- Links a welding robot's elbow joint to its rolling forearm and houses the roll drive's shaft.
- Datum: the elbow axis, along y; x forward, y left, z up.
- Elbow motor: face y 45, 70 mm pilot, four M6 on 90. Elbow reducer: face y −52, 116 pilot, twelve M6 on 131. Peak torque 560 N·m.
- Roll axis: along x at z 150. Its reducer enters from behind at x −62: 74 mm body, twelve M3 on 84. A bearing carrier closes the front at x 412: 84 spigot, six M4 on 96. The shaft between goes in from behind and is 65 across at most, but for a 72 flange at its rear end, which stays behind x −27.
- Roll motor, terminal box and their cover are fixed to the face at x −62.
- Wire feeder with bracket, 8.5 kg: four M6 at z 212, x −16 and 22, y ±30.
- Cable conduit: enters from the right at x 20, z 160, through a 62 mm flange.
- On top: two M6 posts for tying down hoses, at x 134 and 190, y 0; the rear foot of a cable loop of 6 mm rod, glued in at x 384, y 18.
- 300 a year; light weight matters.

This part rides on the shoulder, so it is aluminium: A356, sand cast round one core and delivered as T6. The core is held at both ends, where the roll drive needs openings anyway.

The shape follows the two axes. A cross boss of 80 mm radius takes the elbow's motor and reducer. Above it a hollow body, with 6 mm walls, runs forward into a tube 108 mm across. If that tube saw the whole 560 N·m, its stress would be 560,000 / 46,500 = 12 MPa, so stiffness and casting set the wall.

The motor's 70 mm pilot runs through the web, and the reducer's seat is ground in line with it. A cast pocket on the reducer's side holds grease and drains toward the motor's side.

The rear face carries the roll drive's reducer and motor posts, the cover posts and the locating pins. They are machined from one side. The feeder gets a raised pad directly over the elbow, where it adds little moment.

The model, in CadQuery:

```python
"""Elbow housing."""

import math
import cadquery as cq

J4_Z = 150
J3_RANGE = (-145, 75)
DRAFT, STOCK = 1.5, 3  # of the sand castings
SLOPE = math.tan(math.radians(DRAFT))
LEAD_IN = 0.5
PITCH = {3: 0.5, 4: 0.7, 5: 0.8, 6: 1, 8: 1.25, 10: 1.5, 12: 1.75, 16: 2}
TAP_DRILL = {3: 2.5, 4: 3.3, 5: 4.2, 6: 5, 8: 6.8, 10: 8.5, 12: 10.2, 16: 14}
POINT = 0.182  # height of a 140 degree drill point, by its diameter
NORMAL = {"+X": (1, 0, 0), "-X": (-1, 0, 0), "+Y": (0, 1, 0), "-Y": (0, -1, 0), "+Z": (0, 0, 1), "-Z": (0, 0, -1)}


class Holes:
    def __init__(self, kind, plane, points, size, depth, sunk=0):
        self.kind = kind  # tap, tap through, drill, ream
        self.plane, self.points = plane, points
        self.size, self.depth, self.sunk = size, depth, sunk


class Bore:
    def __init__(self, plane, steps):
        self.plane = plane
        self.steps = steps  # (diameter, depth) or (diameter, depth, FIT), widest first


FIT = "H7"


def facing(way, x=0, y=0, z=0):
    """The plane through a point that looks along +X, -Y and so on."""
    return cq.Plane((x, y, z), (0, 1, 0) if way[1] == "X" else (1, 0, 0), NORMAL[way])


def ring(pcd, count, start=0):
    return [(pcd / 2 * math.cos(a), pcd / 2 * math.sin(a)) for a in (math.radians(start + 360 * k / count) for k in range(count))]


def polar(radius, degrees):
    return ring(2 * radius, 1, degrees)[0]


SERVO_80 = dict(pilot=70, pcd=90)  # 750 W, J3
J3_GEAR = dict(pcd=131, screws=12, screw=6, spigot=116, spigot_l=24, dowel_at=45)  # dowel_at: degrees from the first screw
WAVE_20 = dict(pcd=84, screws=12, body=74)
J3_STOP_MIDDLE = 90 + sum(J3_RANGE) / 2  # degrees, to the middle of the steel arc that stops the elbow; the reducer's dowel clocks the arc too
SEAM_X = -62
MOUTH_X = 412
TUBE_R = 54
ELBOW_WALL = 6
J3_BOSS_R, J3_MOTOR_Y, J3_CASE_Y = 80, 45, -52
SEAM_ROW = (63, 183, 63, 128, 33, 30, 22)
TUBE_ROW = (0, J4_Z, 0, J4_Z, 0, J4_Z, TUBE_R)
ELBOW_ROWS = [(SEAM_X - 6, *SEAM_ROW), (30, 58, 181, 58, 130, 28, 44, 24), (90, 36, 170, 36, 140, 12, 98, 33), (150, 12, 156, 12, 147, 3, 134, 46), (220, *TUBE_ROW), (MOUTH_X + 6, *TUBE_ROW)]
FEEDER_PAD_Z, FEEDER_PAD = 212, (-52, 36, 44)  # rear, front, half width
J3_MOTOR_BORE = Bore(facing("+Y", y=J3_MOTOR_Y + 30), [(150, 30), (SERVO_80["pilot"], J3_MOTOR_Y + 32, FIT)])
J3_CASE_BORE = Bore(facing("-Y", y=J3_CASE_Y - 24), [(150, 24), (J3_GEAR["spigot"], 24 + J3_GEAR["spigot_l"] + 3, FIT)])
J3_MOTOR_TAPS = Holes("tap", facing("+Y", y=J3_MOTOR_Y), ring(SERVO_80["pcd"], 4, 45), 6, 14)
J3_CASE_TAPS = Holes("tap", facing("-Y", y=J3_CASE_Y), ring(J3_GEAR["pcd"], J3_GEAR["screws"], J3_STOP_MIDDLE - J3_GEAR["dowel_at"]), 6, 16)
J3_CASE_DOWEL = Holes("ream", J3_CASE_TAPS.plane, [polar(J3_GEAR["pcd"] / 2, J3_STOP_MIDDLE)], J3_GEAR["screw"], 10)
J3_DRAIN_TAP = Holes("tap", J3_MOTOR_TAPS.plane, [(0, 50)], 6, 10, 56)  # through the floor of the cast grease pocket
BOSS_SCREW_Y, BOSS_SCREW_TURN = -42, 192
BOSS_SPOT = (
    cq.Location((0, 0, 0), (0, 1, 0), BOSS_SCREW_TURN)
    * cq.Location((0, BOSS_SCREW_Y, J3_BOSS_R + BOSS_SCREW_Y * SLOPE))
    * cq.Location((0, 0, 0), (1, 0, 0), DRAFT)
)
BOSS_TAP = Holes("tap", cq.Plane(BOSS_SPOT), [(0, 0)], 5, 7.5)
SEAM = facing("-X", x=SEAM_X, z=J4_Z)
SEAM_DROP = 103  # the face ends at the J3 boss
J4_BORE = Bore(SEAM, [(WAVE_20["body"], 18, FIT)])
J4_TAPS = Holes("tap", SEAM, ring(WAVE_20["pcd"], WAVE_20["screws"]), 3, 9)
J4_POST_TAPS = Holes("tap", SEAM, [(s * 42, v) for s in (1, -1) for v in (50, 78)], 5, 10)
TIE_TAPS = Holes("tap", SEAM, [(s * 58, v) for s in (1, -1) for v in (-16, 26)], 6, 11)
COVER_DOWELS = Holes("ream", SEAM, [(71, 4), (-71, 4)], 6, 9)
MOUTH_BORE = Bore(facing("+X", x=MOUTH_X, z=J4_Z), [(84, 7, FIT)])
MOUTH_TAPS = Holes("tap", MOUTH_BORE.plane, ring(96, 6), 4, 11)
FEEDER_PAD_TAPS = Holes("tap through", facing("+Z", z=FEEDER_PAD_Z), [(x, y) for x in (-16, 22) for y in (30, -30)], 6, 17)
LOOP_D = 6
LOOP_LEGS = [(384, 18), (440, 0)]
LOOP_PAD = (372, 396, 190, 212, 5)  # cast at its rear foot: from, to, bottom, top, corners
LOOP_SEAT = Holes("drill", facing("+Z", z=LOOP_PAD[3]), LOOP_LEGS[:1], LOOP_D + 0.1, 25)
DRESS_BOSS_D = 18
DRESS_Z = 201
DRESS_TAPS = Holes("tap", facing("+Z", z=DRESS_Z), [(134, 0), (190, 0)], 6, 10)
DRESS_SPOTS = [Bore(facing("+Z", x, y, DRESS_Z + 5), [(13, 5)]) for x, y in DRESS_TAPS.points]
SPOUT_X = 20
SPOUT_Y = -86
SPOUT_Z = 160
SPOUT_FLANGE_D = 62
SPOUT_MOUTH = 32
LOOM_ENTRY = Bore(facing("-Y", SPOUT_X, SPOUT_Y - STOCK, SPOUT_Z), [(SPOUT_FLANGE_D + 8, STOCK), (SPOUT_MOUTH, 24)])
SPOUT_TAPS = Holes("tap through", facing("-Y", SPOUT_X, SPOUT_Y, SPOUT_Z), ring(52, 4, 45), 4, 18)
LOOM_PASSAGE = Holes("drill", SEAM, [(-56, -36)], 24, 20)  # on through the rear wall: no cable is threaded through the cover


def outline(points, plane):
    """A closed outline through corners (u, v) or (u, v, radius)."""
    drawing = cq.Workplane(plane)
    for k, (u, v, *radius) in enumerate(points):
        go = drawing.lineTo if k else drawing.moveTo
        if not radius or not radius[0]:
            drawing = go(u, v)
            continue
        here, size = cq.Vector(u, v), radius[0]
        back, on = ((cq.Vector(*points[j % len(points)][:2]) - here).normalized() for j in (k - 1, k + 1))
        half = math.acos(back.dot(on)) / 2
        leg = size / math.tan(half)
        start, end = here + back * leg, here + on * leg
        middle = here + (back + on).normalized() * (size / math.sin(half) - size)
        drawing = go(start.x, start.y).threePointArc((middle.x, middle.y), (end.x, end.y))
    return drawing.close()


def turned(profile, plane):
    """Revolves (radius, height) corners about the plane's normal."""
    section = cq.Plane(plane.origin, plane.xDir, plane.yDir * -1)
    return outline(profile, section).revolve(360, (0, 0, 0), (0, 1, 0))


def rectangle(u0, u1, v0, v1, radius=0):
    return [(u0, v0, radius), (u1, v0, radius), (u1, v1, radius), (u0, v1, radius)]


def drill_depth(holes):
    """How deep the drill's full diameter goes. In a tapped hole, sunk is the depth of a passage behind the thread."""
    if holes.kind == "tap":
        return holes.sunk or holes.depth + 2.5 * PITCH[holes.size]
    return holes.depth + (holes.kind == "ream")


def hole_profile(holes):
    size, depth, deep = holes.size, holes.depth, drill_depth(holes)
    if holes.kind == "tap":
        wall = [(size / 2, 0), (size / 2, -depth), (TAP_DRILL[size] / 2, -depth), (TAP_DRILL[size] / 2, -deep)]
        return [(0, 0), *wall, (0, -deep - POINT * TAP_DRILL[size])]
    if holes.kind == "ream":
        return [(0, 0), (size / 2, 0), (size / 2, -depth), (size / 2 - 0.1, -depth), (size / 2 - 0.1, -deep), (0, -deep - POINT * (size - 0.2))]
    return [(0, 0), (size / 2, 0), (size / 2, -depth), (0, -depth)]


def drilled(holes):
    tool = turned(hole_profile(holes), facing("+Z")).val()
    return cq.Workplane(holes.plane).pushPoints(holes.points).eachpoint(lambda spot: tool.moved(spot), True)


def bored(bore):
    """A stepped bore; each fit has a lead-in."""
    profile, top = [(0, 0)], 0
    for d, depth, *fit in bore.steps:
        profile += [(d / 2 + LEAD_IN, -top), (d / 2, -top - LEAD_IN)] if fit else [(d / 2, -top)]
        profile.append((d / 2, -depth))
        top = depth
    return turned([*profile, (0, -top)], bore.plane)


def flowing(rows, step=14):
    """Rows at even steps, on curves that pass through the given ones and never overshoot them."""
    gaps = [math.hypot(b[0] - a[0], max(abs(v - u) for u, v in zip(a[1:], b[1:]))) for a, b in zip(rows, rows[1:])]
    rates = [[(v - u) / h for u, v in zip(a, b)] for a, b, h in zip(rows, rows[1:], gaps)]
    slopes = [rates[0], *([2 * p * q / (p + q) if p * q > 0 else 0 for p, q in zip(a, b)] for a, b in zip(rates, rates[1:])), rates[-1]]
    count, out = round(sum(gaps) / step), []
    for i in range(count + 1):
        s, k = i * sum(gaps) / count, 0
        while k < len(gaps) - 1 and s > gaps[k]:
            s, k = s - gaps[k], k + 1
        t, h = s / gaps[k], gaps[k]
        out.append([(1 + 2 * t) * (1 - t) ** 2 * a + t * (1 - t) ** 2 * h * p + t * t * (3 - 2 * t) * b + t * t * (t - 1) * h * q for a, b, p, q in zip(rows[k], rows[k + 1], slopes[k], slopes[k + 1])])
    return out


def band(corners, plane, spans=24):
    """The outline drawn tight round corner circles (u, v, radius), with draft to both sides of the parting v = 0."""
    corners = [*corners, (max(u + r + abs(v) * SLOPE for u, v, r in corners), 0, 0), (min(u - r - abs(v) * SLOPE for u, v, r in corners), 0, 0)]
    sides = [(math.cos(a), math.sin(a)) for a in (k * math.pi / 360 for k in range(720))]
    sides = [(c, s, max(u * c + v * s + r for u, v, r in corners)) for c, s in sides]

    def point(angle):
        c, s = math.cos(angle), math.sin(angle)
        reach = min(far / (c * nc + s * ns) for nc, ns, far in sides if c * nc + s * ns > 0.1)
        return plane.toWorldCoords((reach * c, reach * s))

    halves = []
    for start in (0, math.pi):
        points = [point(start + math.pi * k / spans) for k in range(spans + 1)]
        ways = [(point(start + math.pi * (k + 0.4) / spans) - point(start + math.pi * k / spans)) * 2.5 for k in (0, spans - 0.4)]
        halves.append(cq.Edge.makeSpline(points, tangents=ways, parameters=[float(k) for k in range(spans + 1)], scale=False))
    return cq.Wire.assembleEdges(halves)


def elbow_body(rows, wall=0, floor=0):
    """The elbow's skin along X, or with a wall the room in it; the wall keeps its thickness where the belly slopes."""
    wires, rows = [], flowing(rows)
    for before, (x, top_y, top_z, side_y, side_z, low_y, low_z, radius), after in zip([rows[0], *rows], rows, [*rows[1:], rows[-1]]):
        lift = wall * (math.hypot(1, (after[6] - before[6]) / (after[0] - before[0])) - 1)
        spots = [(top_y, top_z), (side_y, side_z + lift / 2), (low_y, max(low_z + lift, floor + radius - wall))]
        wires.append(band([(z - J4_Z, s * y, radius - wall) for y, z in spots for s in (1, -1)], cq.Plane((x, 0, J4_Z), (0, 0, 1), (-1, 0, 0))))
    return cq.Workplane(obj=cq.Solid.makeLoft(wires))


rear, front = SEAM_X - 5, MOUTH_X + 5  # draft on the stock of both ends
ends = (
    cq.Workplane("XY", origin=(0, 0, -20))
    .polyline([(rear, 0), (rear + 3, -100), (front - 3, -100), (front, 0), (front - 3, 100), (rear + 3, 100)])
    .close()
    .extrude(260)
)
boss = turned([(0, J3_CASE_Y - STOCK - 2), (J3_BOSS_R - 1.5, J3_CASE_Y - STOCK - 2, 2), (J3_BOSS_R, 0), (J3_BOSS_R - 1.3, J3_MOTOR_Y + STOCK + 2, 2), (0, J3_MOTOR_Y + STOCK + 2)], facing("+Y"))
feeder_pad = (
    outline(rectangle(*FEEDER_PAD[:2], 198, FEEDER_PAD_Z + STOCK, 3), "XZ")
    .extrude(FEEDER_PAD[2], taper=DRAFT)
    .mirror("XZ", union=True)
)
loop_pad = outline(rectangle(*LOOP_PAD), "XZ").extrude(LOOP_LEGS[0][1] + 10, taper=DRAFT).mirror("XZ")
spout = turned([(0, -16), (SPOUT_FLANGE_D / 2 + 2.5, -16), (SPOUT_FLANGE_D / 2 + 2, 0), (0, 0)], LOOM_ENTRY.plane)
grease_pocket = turned([(0, 1), (53.5, 1, 3), (55.5, 72), (0, 72)], facing("-Y"))

skin = (
    elbow_body(ELBOW_ROWS)
    .intersect(ends)
    .union(boss)
    .union(feeder_pad)
    .union(loop_pad)
    .union(spout)
    .cut(grease_pocket)
)

loop_boss = cq.Workplane("XY", origin=(0, 0, 181)).pushPoints(LOOP_LEGS[:1]).circle(10).extrude(29)  # boss for the cable loop
dress_bosses = cq.Workplane("XY", origin=(0, 0, 183)).pushPoints(DRESS_TAPS.points).circle(DRESS_BOSS_D / 2).extrude(27)

room = (
    elbow_body(ELBOW_ROWS, ELBOW_WALL, J3_BOSS_R + 6)
    .intersect(outline(rectangle(SEAM_X + 16, MOUTH_X - 22, -100, 100), "XY").extrude(260))
    .cut(loop_boss)
    .cut(dress_bosses)
    .union(cq.Workplane(facing("+X", x=SEAM_X - 10, z=J4_Z)).circle(35).extrude(MOUTH_X - SEAM_X + 20))
)

housing = (
    skin.cut(room)
    .cut(outline(rectangle(-100, 100, -70, SEAM_DROP), SEAM).extrude(8))
    .cut(outline(rectangle(-70, 70, -70, 70), MOUTH_BORE.plane).extrude(12))
    .cut(outline(rectangle(-70, 60, -60, 60), FEEDER_PAD_TAPS.plane).extrude(12))
)
for bore in (J3_MOTOR_BORE, J3_CASE_BORE, J4_BORE, MOUTH_BORE, LOOM_ENTRY, *DRESS_SPOTS):
    housing = housing.cut(bored(bore))
for holes in (J3_MOTOR_TAPS, J3_CASE_TAPS, J3_DRAIN_TAP, J4_TAPS, J4_POST_TAPS, TIE_TAPS, COVER_DOWELS, MOUTH_TAPS, FEEDER_PAD_TAPS, LOOP_SEAT, J3_CASE_DOWEL, BOSS_TAP, SPOUT_TAPS, LOOM_PASSAGE, DRESS_TAPS):
    housing = housing.cut(drilled(holes))

result = housing
```
